- Job: hold a small servo forward against a stop, from behind a plastic frame.
- Datum: the frame's back face, on the line between two M2.5 studs 36 mm apart, which stand 7 mm out and take nuts 5 mm across flats.
- Servo: 22.8 mm wide, centred between the studs; its back is 9.2 mm behind the datum. The undersides of its ears are 6.1 mm above the stud line and stick out past the case.
- Between servo and this piece go two soft cushions, each 9 × 10 mm and 3.3 mm thick when fitted. Together they push back with 55 N.
- A connector, 17 mm across by 10.4 mm high, is glued on the outside.
- Indoors. Only 5 a year, so no tooling.

This is a saddle: two feet under the nuts, two legs past the case and a bridge over the cushions. I bend it from a laser-cut strip of 5052-H32, which takes a tight bend and needs no die of its own.

The heights add up: 9.2 mm of case and 3.3 mm of cushion put the inside of the bridge 12.5 mm behind the frame. The legs clear the case by 0.25 mm a side, so they also keep it from sliding sideways. At 10 mm wide and centred on the studs, the strap passes 1.1 mm under the ears.

Thickness comes from the bridge. Two forces of 27.5 N, each 6.8 mm from a leg, give 27.5 × 6.8 / 3.75 = 50 MPa in 1.5 mm sheet, a quarter of yield, so it barely gives.

The inside bends have a 1.5 mm radius. That leaves 20 mm of flat outside for the connector, and room on each foot for the nut. The stud holes are 2.9 mm.

The model, in CadQuery:

```python
"""Micro strap. A saddle over the servo's back; its feet lie on the rib's back at y = 0."""

import math
import cadquery as cq

SERVO_LENGTH, SERVO_WIDTH = 22.8, 12.2
SCREW_X = 18
THIN = 3
WINDOW_PLAY = 0.25
SCREW_PLAY = 0.4
STUD = 2.5
STUD_CLEAR = STUD + SCREW_PLAY
STRAP_T, STRAP_W, STRAP_R = 1.5, 10, 1.5
PAD_SET = 3.3
BAR_END = 5


def strap_sizes(t):
    """From the middle to the inside of a leg and to the end of a foot, and from the rib's back to the inside of the bridge."""
    return SERVO_LENGTH / 2 + WINDOW_PLAY, SCREW_X + BAR_END, SERVO_WIDTH - t + PAD_SET


t = THIN

leg, end, deep = strap_sizes(t)
section = [
    (-end, 0),
    (-end, STRAP_T),
    (-leg - STRAP_T, STRAP_T),
    (-leg - STRAP_T, deep + STRAP_T),
    (leg + STRAP_T, deep + STRAP_T),
    (leg + STRAP_T, STRAP_T),
    (end, STRAP_T),
    (end, 0),
    (leg, 0),
    (leg, deep),
    (-leg, deep),
    (-leg, 0),
]
strap = cq.Workplane("XY", origin=(0, 0, -STRAP_W / 2)).polyline(section).close().extrude(STRAP_W)
for y, x, outside in ((0, leg, 1), (STRAP_T, leg + STRAP_T, 0), (deep, leg, 0), (deep + STRAP_T, leg + STRAP_T, 1)):
    strap = (
        strap.edges("|Z")
        .filter(lambda e: math.dist((abs(e.Center().x), e.Center().y), (x, y)) < 0.01)
        .fillet(STRAP_R + outside * STRAP_T)
    )
strap = (
    strap.copyWorkplane(cq.Workplane("XZ"))
    .pushPoints([(-SCREW_X, 0), (SCREW_X, 0)])
    .hole(STUD_CLEAR)
)

result = strap
```
